The gripper of a robot rolls about its axis by driving round a fixed gear of 64 teeth, module 1, at 40 mm centre distance. This part is the small gear on the motor. Measured from the motor's face, the 8 mm shaft is 32 mm long and has a 3 mm cross hole at 9 mm. A pilot boss takes the first 2 mm, the fixed gear's teeth lie from 17 to 30 mm, and a shaft support begins at 26.5 mm. Up to 11 mm the part runs inside a 19 mm hole. The peak torque is 7 N m at 20 rpm, in both directions, in grease. Ten are needed a year.

A centre distance of 40 mm with 64 teeth of module 1 leaves 16 teeth. They are 9 mm wide and end 0.5 mm before the shaft support.

At 7 N m the tooth force is 7 / 0.008 = 875 N. Over 9 mm that bends the teeth with about 330 MPa, so the pinion is 42CrMo4.

A keyway would cut too deep: only 2.75 mm of metal lies between bore and tooth roots. A 3 mm spring pin through hub and shaft drives it instead, with 1.75 kN of shear against the 6.3 kN it bears.

The hub is 13 mm wide, just under the 13.5 mm root circle, so the hob runs out over it. The blank is turned, reamed and cross-drilled, then hobbed and zinc plated.

CAD program (CadQuery, mm):

```python
"""Roll pinion. The motor's face lies at z = 270, and its shaft points to -z."""

from math import acos, cos, degrees, pi, radians, sin, tan
import cadquery as cq

LEAD_IN = 0.5
BACKLASH = 0.12
SMALL_SHAFT = 8
PINION_PIN = 9
ROLL_MODULE = 1
PINION_TEETH = 16
PINION = (244, 253)
BASE = (249, 270)


def polar(r, angle):
    return r * cos(radians(angle)), r * sin(radians(angle))


def teeth(workplane, module, count):
    """Outline of a 20 degree involute gear, with the middle of a tooth on +x."""
    pitch, pressure = module * count / 2, radians(20)
    base, tip, root = pitch * cos(pressure), pitch + module, pitch - 1.25 * module
    half = lambda r: degrees(pi / 2 / count - BACKLASH / 2 / pitch + tan(pressure) - pressure - tan(acos(base / r)) + acos(base / r))
    start = max(base, root + 0.35 * module)
    middle = (start + tip) / 2
    foot = min(half(start) + degrees(0.2 * module / root), 180 / count - 0.2)
    outline = workplane.moveTo(*polar(root, -foot))
    for k in range(count):
        mid = 360 * k / count
        if k > 0:
            outline = outline.lineTo(*polar(root, mid - foot))
        outline = (
            outline.lineTo(*polar(start, mid - half(start)))
            .threePointArc(polar(middle, mid - half(middle)), polar(tip, mid - half(tip)))
            .threePointArc(polar(tip, mid), polar(tip, mid + half(tip)))
            .threePointArc(polar(middle, mid + half(middle)), polar(start, mid + half(start)))
            .lineTo(*polar(root, mid + foot))
        )
    return outline.close()


gear = teeth(cq.Workplane("XY", origin=(0, 0, PINION[0])), ROLL_MODULE, PINION_TEETH).extrude(PINION[1] - PINION[0])

hub = (
    cq.Workplane("XY", origin=(0, 0, PINION[1]))
    .circle(13 / 2)
    .extrude(BASE[1] - 3 - PINION[1])
    .faces(">Z")
    .edges()
    .chamfer(0.3)
)

# A bore that fits, with its lead-in.
pinion = (
    gear.union(hub)
    .faces(">Z")
    .workplane(origin=(0, 0, BASE[1] - 3))
    .hole(SMALL_SHAFT)
    .faces(">Z")
    .edges(cq.selectors.RadiusNthSelector(0))
    .chamfer(LEAD_IN)
)

pin_hole = cq.Workplane("YZ", origin=(-7, 0, BASE[1] - PINION_PIN)).circle(3 / 2).extrude(14)

result = pinion.cut(pin_hole)
```
